The task is the inboard half of a split rim for a 13 x 5.00-6 tyre with tube at 2.8 bar. Both halves meet at the wheel's middle plane, which is the datum. The tyre's bead needs a seat of 152.4 mm diameter and a flange whose inner face stands 41.25 mm from the datum. At the centre the half slips over a 39 mm hub pilot, and a steel disc clamps it with five M8 bolts on a 98 mm circle. A gearbox reaches into the open side, within 64 mm radius to 36 mm from the datum, and within 32 mm radius to 22 mm. The wheel carries 925 N and, in a skid, 555 N sideways at the ground, through mud and gravel. Each robot has six, so 600 are needed a year.

A dished ring in this number suits spinning: one former makes it, where pressing would need a set of dies. DC01 is soft enough to be spun, and a wall of 3.04 mm keeps the web stiff against the beads' spread.

From the middle plane the wall runs as a flat web, then a steep cone, then the cylindrical bead seat and the flange. The bends are 9 mm in radius on their outer side, which the roller can follow. The flange's edge turns slightly away from the tyre, so it doesn't cut the sidewall. Inside the seat the radius is 73.2 mm, which leaves 9 mm around the gearbox.

The bore is 39.8 mm, for 0.4 mm play all round on the pilot. The five 9 mm bolt holes are drilled in a jig after spinning.

CAD program (build123d, mm):

```python
"""Inner rim half."""

from build123d import *

BEAD_R, BEAD_Z = 76.2, 41.25  # rim 3.25 x 6
RIM_T, RIM_BEND = 3.04, 9  # the web holds the beads together at 2.8 bar
RIM_WEB_R, RIM_CONE_Z, RIM_LIP_R, RIM_LIP_Z = 62, 24, 88, 44.5
BOLTS, BOLT_CIRCLE, BOLT_HOLE = 5, 98, 9
PILOT_D = 39
PILOT_PLAY = 0.8


def bent_section(plane, points, radius, thickness):
    """The section of a bent sheet, from the corners of its middle line."""
    with BuildSketch(plane) as section:
        with BuildLine():
            FilletPolyline(*points, radius=radius)
        trace(line_width=thickness)
    return section.sketch


def rim_middle_line():
    """Corners of the middle of a rim half's wall: web, cone, bead seat, flange and lip."""
    inset = RIM_T / 2
    return [((PILOT_D + PILOT_PLAY) / 2, inset), (RIM_WEB_R, inset), (BEAD_R - inset, RIM_CONE_Z),
            (BEAD_R - inset, BEAD_Z + inset), (RIM_LIP_R - 2.5, BEAD_Z + inset), (RIM_LIP_R, RIM_LIP_Z)]


with BuildPart() as rim:
    revolve(bent_section(Plane.XZ, rim_middle_line(), RIM_BEND - RIM_T / 2, RIM_T), Axis.Z)
    with PolarLocations(BOLT_CIRCLE / 2, BOLTS, start_angle=180 / BOLTS):
        Hole(BOLT_HOLE / 2)

result = rim.part
```
